- This wall parts the cells of a battery from a front bay that holds the plug connections, and ties the can's walls together.
- Datum: x = 0 at mid-width, y = 0 at the wall's mid-plane (front is -y), z = 0 on the floor.
- Can, 1 mm stainless 304: left wall's inner face at x = -96.5, front wall's at y = -27.5.
- A sleeved cell stands beside the bay, from x = 67 to the right.
- An insulating channel covers the front wall between x = ±45.5.
- A lengthwise divider ends here at x = -13.5, with two tabs 1 mm thick and 20 mm high, centred at z = 25 and 130.
- A connector sits in the front wall at x = -63.5, z = 102. It is 31.5 mm long with a 27 mm flange, and must come out upward through the bay with all cells in place.
- Live terminals start at z = 164.
- Swelling cells press on it; electrolyte may spill.
- Yearly need: 2,000.

One folded sheet can close the bay on two sides: a web behind it and a return beside the corner cell. I use 1 mm stainless 304, laser-cut and bent three times on the brake, the outer bends first. A 12 mm flange lies on the left wall and another on the front wall, for spot welds. The front one ends at x = 54.5, clear of the insulating channel.

The connector decides the large cut-out. The bay is 27 mm deep and the connector 31.5 mm long, so it can't be drawn straight back. It has to tilt tail up and rise. A slot 32 mm wide, open at the top, gives its flange 2.5 mm on each side. The slot's round end is centred on the connector's axis.

Two slots, 1.2 x 20.2 mm, take the divider's tabs and place it while it is welded. The wall is 145 mm high, 19 mm below the live terminals.

The part in CadQuery (millimetres):

```python
"""Bay wall."""

import cadquery as cq

CAN_W, CAN_L = 195, 250
WALL = 1
IN_X, IN_Y = CAN_W / 2 - WALL, CAN_L / 2 - WALL
DIVIDER_H, FLANGE, TAB_H, TABS_Z, SLOT_PLAY = 145, 12, 20, (25, 130), 0.2  # the dividers end far below all live metal
PLUG_X = -63.5
PLUG_Z = 103
ACCESS_W = 32
CELL_L = 80
CELL_T = 26.5
LINER = 1
SHIM_T = 0.5
LINED = WALL / 2 + LINER  # from a divider's middle to the face of its liner
LEFT_X = -IN_X + LINER + CELL_L / 2
DIVIDER_X = LEFT_X + CELL_L / 2 + SHIM_T + LINED
FRONT_X = DIVIDER_X + LINED + CELL_L / 2
REAR_Y = IN_Y - LINER - 2 * SHIM_T - CELL_L / 2
CROSS_Y = REAR_Y - CELL_L / 2 - LINED
MIDDLE_Y = CROSS_Y - LINED - CELL_L / 2
FRONT_Y = [MIDDLE_Y - CELL_L / 2 - 2 * SHIM_T - CELL_T * (i + 0.5) for i in range(2)]
BAY_X, BAY_Y = FRONT_X + CELL_L / 2 - LINED, FRONT_Y[1] - CELL_T / 2 - LINED

x, y = -IN_X + WALL / 2, -IN_Y + WALL / 2 - BAY_Y

# a square tube with bent corners, opened at its front left corner to leave the two flanges
tube = (
    cq.Workplane("XY")
    .box(BAY_X - x + WALL, WALL - y, DIVIDER_H, centered=False)
    .translate((x - WALL / 2, y - WALL / 2, 0))
    .edges("|Z")
    .fillet(2 * WALL)
    .faces("|Z")
    .shell(-WALL)
)
opening = (
    cq.Workplane("XY")
    .box(BAY_X - FLANGE - x + WALL, -FLANGE - y + WALL, DIVIDER_H, centered=False)
    .translate((x - WALL, y - WALL, 0))
)

slots = (
    cq.Workplane("XZ")
    .pushPoints([(PLUG_X, DIVIDER_H)])  # with the cells in place, the connector tilts tail up out of its hole and rises in this slot
    .slot2D(2 * (WALL + DIVIDER_H - PLUG_Z) + ACCESS_W, ACCESS_W, 90)
    .pushPoints([(DIVIDER_X, z) for z in TABS_Z])
    .rect(WALL + SLOT_PLAY, TAB_H + SLOT_PLAY)
    .extrude(WALL, both=True)
)

result = tube.cut(opening).cut(slots)
```
